A small gear motor hangs under the cover of a sealed box and turns a shaft that passes up through a lip seal. I need the piece that holds the motor to the cover. The motor's shaft must line up with the seal within 0.3 mm.

Datum: the motor's output shaft, with z = 0 on the gearbox face, shaft upward. The face is 37 mm across and centred at (0, -7). It has six M3 threads, only 3 mm deep, 15.5 mm from that centre, at 30° and every 60° on. A boss 12 mm in diameter and 6 mm high surrounds the shaft.

Two posts come down from the cover at (22, -19) and (-22, 5). They are 6.9 mm in diameter at the end and cored for 3.5 mm screws; their length will be made to suit your part. The motor weighs 177 g and twists with up to 0.44 N·m. Dry, warm air; 20,000 a year.

The forces are small: 0.44 N·m between posts 50 mm apart is 9 N on each. Position matters more, so this is a stiff, flat moulding in PP-GF30 that locates on everything it touches.

A 2.4 mm plate covers the gearbox face with a 40 mm disc. Its 12.3 mm hole fits over the motor's boss and centres the shaft. Three of the six threads are used, evenly spaced. An M3 x 5 screw through 2.4 mm enters 2.6 mm, just short of the thread's 3 mm.

Two round ears reach the posts. Each has a cup, 2.4 mm high, that fits round the post's end with 0.1 mm of room per side. With the boss's 0.15 mm that makes 0.25 mm at worst; screws in 4 mm clearance holes alone would allow 0.4 mm, more than the seal does. The cups flare at the mouth to find the posts. Nothing is undercut, so two mould plates are enough.

The model, in CadQuery:

```python
"""Steering bracket."""

import math
import cadquery as cq

DRAFT = 0.7
SMALL, MIDDLE, LARGE = 2.9, 3.5, 4.2  # thread-forming screws
CLEAR = {SMALL: 3.3, MIDDLE: 4, LARGE: 4.7}
BOSS = {SMALL: 6.3, MIDDLE: 7.4, LARGE: 8.8}
BOX_TOP = 144
STEER_Z = 122
STEER_EARS = [(22, -19), (-22, 5)]  # from the steering motor's shaft


def tan(degrees):
    return math.tan(math.radians(degrees))


def turned(*profile):
    """A profile of (radius, z), revolved about z."""
    return cq.Workplane("XZ").polyline(profile).close().revolve(360, (0, 0, 0), (0, 1, 0))


bracket = (
    cq.Workplane("XY")
    .pushPoints([(0, -7)])
    .circle(20)
    .extrude(2.4)
    .pushPoints(STEER_EARS)
    .circle(7)
    .extrude(2.4)
    .pushPoints(STEER_EARS)
    .circle(CLEAR[MIDDLE] / 2)
    .cutThruAll()
    .pushPoints([(0, 0)])
    .circle(6.15)
    .cutThruAll()
    .center(0, -7)
    .polarArray(15.5, 30, 360, 3)
    .circle(1.7)
    .cutThruAll()
)

# these cups centre it on the cover's posts
foot = BOSS[MIDDLE] / 2 - (BOX_TOP - STEER_Z - 2.4) * tan(DRAFT) + 0.1
cup = turned((foot, 0), (foot + 0.03, 1.8), (foot + 0.6, 2.4), (foot + 1.8, 2.4), (foot + 1.9, 0))
for x, y in STEER_EARS:
    bracket = bracket.union(cup.translate((x, y, 2.4)))

result = bracket
```
